A flat steel lid, 2.5 mm thick, closes the top of a robot's cast turret and must keep grinding dust and spatter off the motor and cables below. The casting's top face is left as cast.

Datum: the turret's axis, x forwards; everything is symmetrical about y = 0.

- Lid corners (x, y, radius): (−208, 34, 22), (−136, 143, 10), (−86, 143, 8), (−86, 82, 10), (69, 82, 8).
- Opening in the casting: x from −189 to 66, half width 68, widening to 94 between x = −150 and −100, and narrowing to 34 at the rear. Two 13 mm holes at (0, ±71.5) cut into its sides.
- M5 screws at (−196, ±30), (−130, ±132), (−60, ±76), (58, ±76).
- The lid comes off for service.
- 400 needed a year.

An as-cast face and a thin lid with up to 152 mm between screws call for something soft. Solid rubber would lift the lid between the screws before it filled the hollows. I take closed-cell foam 3 mm thick, to be squeezed to about 2 mm, and cut it on a steel-rule die.

The outside follows the lid, so nothing sticks out. The inside follows the casting's opening, but runs straight past the two side holes and stops short at the front. At the front the opening ends only 3 mm short of the lid's edge, and a 3 mm strip of foam would tear in handling and wander in fitting. I stop the gasket's opening at x = 60, which makes that strip 9 mm wide; the inner 6 mm simply hangs over the opening. The eight screw holes are 5.5 mm, and the screws hold the gasket in place.

CAD program (FreeCAD, mm):

```python
"""Lid gasket."""

import math
import FreeCAD as App
import Part
from FreeCAD import Vector

CLEAR = {3: 3.4, 4: 4.5, 5: 5.5, 6: 6.6, 8: 9, 10: 11, 12: 13.5, 14: 15.5, 16: 18, 25: 25.5, 32: 32.5}
FOAM = (3, 2)
LID = [(-208, -34, 22), (-136, -143, 10), (-86, -143, 8), (-86, -82, 10), (69, -82, 8), (69, 82, 8), (-86, 82, 10), (-86, 143, 8), (-136, 143, 10), (-208, 34, 22)]
LID_SCREWS = [(x, side * y) for x, y in ((-196, 30), (-130, 132), (-60, 76), (58, 76)) for side in (1, -1)]
LID_OPENING = (-189, 66, 68)  # from x, to x, half width
LID_BAY = (-150, -100, 94)  # the opening is wider over the clamps of the cables below: from x, to x, half width


def outline(corners):
    """A face from its corners: (x, y, radius)."""
    points = [Vector(x, y, 0) for x, y, radius in corners]
    arcs = []
    for i, corner in enumerate(points):
        radius = corners[i][2]
        before = (points[i - 1] - corner).normalize()
        after = (points[(i + 1) % len(points)] - corner).normalize()
        middle = (before + after).normalize()
        half = before.getAngle(after) / 2
        setback = radius / math.tan(half)
        arcs.append((corner + before * setback, corner + middle * (radius / math.sin(half) - radius), corner + after * setback))
    edges = []
    for arc, following in zip(arcs, arcs[1:] + arcs[:1]):
        edges += [Part.Arc(*arc).toShape(), Part.LineSegment(arc[2], following[0]).toShape()]
    return Part.Face(Part.Wire(edges))


def gasket(edge, opening, screws, size):
    """A cover's outline, less its opening and screw holes."""
    holes = [Part.Face(Part.Wire(Part.makeCircle(CLEAR[size] / 2, Vector(x, y, 0)))) for x, y in screws]
    return edge.cut([opening] + holes).Faces[0]


def lid_opening(short=0):
    (x0, x1, half), (bay0, bay1, wide) = LID_OPENING, LID_BAY
    side = [(x1 - short, half, 18), (bay1, half, 8), (bay1, wide, 12), (bay0, wide, 12), (x0, half / 2, 18)]
    return outline(side + [(x, -y, r) for x, y, r in side[::-1]])


face = gasket(outline(LID), lid_opening(6), LID_SCREWS, 5)
thickness = FOAM[0]

result = face.extrude(Vector(0, 0, thickness))
Part.show(result)
```
